- One of two side plates of a robot's forearm, and the one that is driven.
- Datum: the elbow axis, with x toward the wrist and y up.
- Elbow: flanged bearing 6 × 10 × 2.5 mm, flange 0.5 mm thick on the outside.
- Wrist: the end of a 6 mm shaft at x 145, clamped by an M4 screw from outside.
- Cross spacers to the other plate: M4 screws at x 45 and 85.
- Drive rod, on the inner side: pin with M4 end at x −37.4, y 6.6. A 2 mm nut fits behind the plate.
- Sideways room at the elbow: 6.5 mm between the rod's face and the upper arm.
- Loads: 0.85 N m about the elbow from weight, up to 2.6 N m in a jam; rod force 55 N in use.
- Used indoors; 300 a year.

The forearm is bent in its own plane, so a thin plate on edge is light and stiff. I laser-cut it from 3 mm 6061-T6 and ream the elbow and wrist holes, since their distance is the link's length.

With 0.5 mm to the drive rod, a 3 mm plate leaves 3 mm to the upper arm. The 2 mm nut at the tail fits there. The tail is tapped M4 as well, and the nut backs up a thread only 3 mm long.

The outline tapers from a 20 mm radius at the elbow, where the moment is greatest, to 9 mm at the wrist. Across the elbow seat even a jam gives only 2,600 / 788 = 3.3 MPa. A tail with a 5 mm end radius runs back to the rod's pin. The 9.99 mm seat opens outward for the flanged bearing, and the 6 mm wrist hole has its lead-in on the inner face, where the shaft enters.

CAD program (FreeCAD, mm):

```python
"""Forearm right. The drive rod pushes on its tail."""

import math
import FreeCAD as App
import Part
from FreeCAD import Vector

FORE_L = 145
DROP = 31  # forearm, below level
CRANK_R = 38
CRANK_RISE = 41  # crank and forearm tail, above level toward the back
LEAD = 0.3  # lead-in chamfers
PRESS = 0.01  # off the seat of the flanged bearing (N7)
THIN = 3
CLEAR = {3: 3.4, 4: 4.5, 6: 6.6}
MF106 = (6, 10, 2.5, 11.2, 0.5, 7.4)
TIP_R = 5
AXLE_D = MF106[0]
FORE_ROOT_R = 20
FORE_TIP_R = 9
SPACER_AT = (45, 85)


def polar(r, angle):
    return (r * math.cos(math.radians(angle)), r * math.sin(math.radians(angle)))


def outline(*corners):
    """A face wrapped anticlockwise round circles (x, y, r)."""
    rim = lambda c, a: Vector(c[0] + c[2] * math.cos(a), c[1] + c[2] * math.sin(a), 0)
    spans = list(zip(corners, corners[1:] + corners[:1]))
    normals = [math.atan2(b[1] - a[1], b[0] - a[0]) - math.acos((a[2] - b[2]) / math.dist(a[:2], b[:2])) for a, b in spans]
    edges = []
    for k, (a, b) in enumerate(spans):
        sweep = (normals[k] - normals[k - 1]) % math.tau
        edges.append(Part.Arc(*(rim(a, normals[k - 1] + f * sweep) for f in (0, 0.5, 1))).toShape())
        edges.append(Part.LineSegment(rim(a, normals[k]), rim(b, normals[k])).toShape())
    return Part.Face(Part.Wire(edges))


def seat(plate, d, point, way):
    """A reamed or bored hole through the plate with its lead-in, from point along way."""
    plate = plate.cut(Part.makeCylinder(d / 2, THIN, point, way))
    return plate.cut(Part.makeCone(d / 2 + LEAD, d / 2, LEAD, point, way))


def hole(plate, d, x, y):
    return plate.cut(Part.makeCylinder(d / 2, THIN + 2, Vector(x, y, -1)))


TAIL = polar(CRANK_R, 180 - CRANK_RISE + DROP)  # in the forearm's frame


def forearm_holes(plate):
    plate = seat(plate, MF106[1] - PRESS, Vector(0, 0, THIN), Vector(0, 0, -1))
    plate = seat(plate, AXLE_D, Vector(FORE_L, 0, 0), Vector(0, 0, 1))
    for s in SPACER_AT:
        plate = hole(plate, CLEAR[4], s, 0)
    return plate


plate = outline((0, 0, FORE_ROOT_R), (FORE_L, 0, FORE_TIP_R), (0, 0, FORE_ROOT_R), (*TAIL, TIP_R)).extrude(Vector(0, 0, THIN))
plate = forearm_holes(plate)
plate = hole(plate, 4, *TAIL)

result = plate
Part.show(result)
```
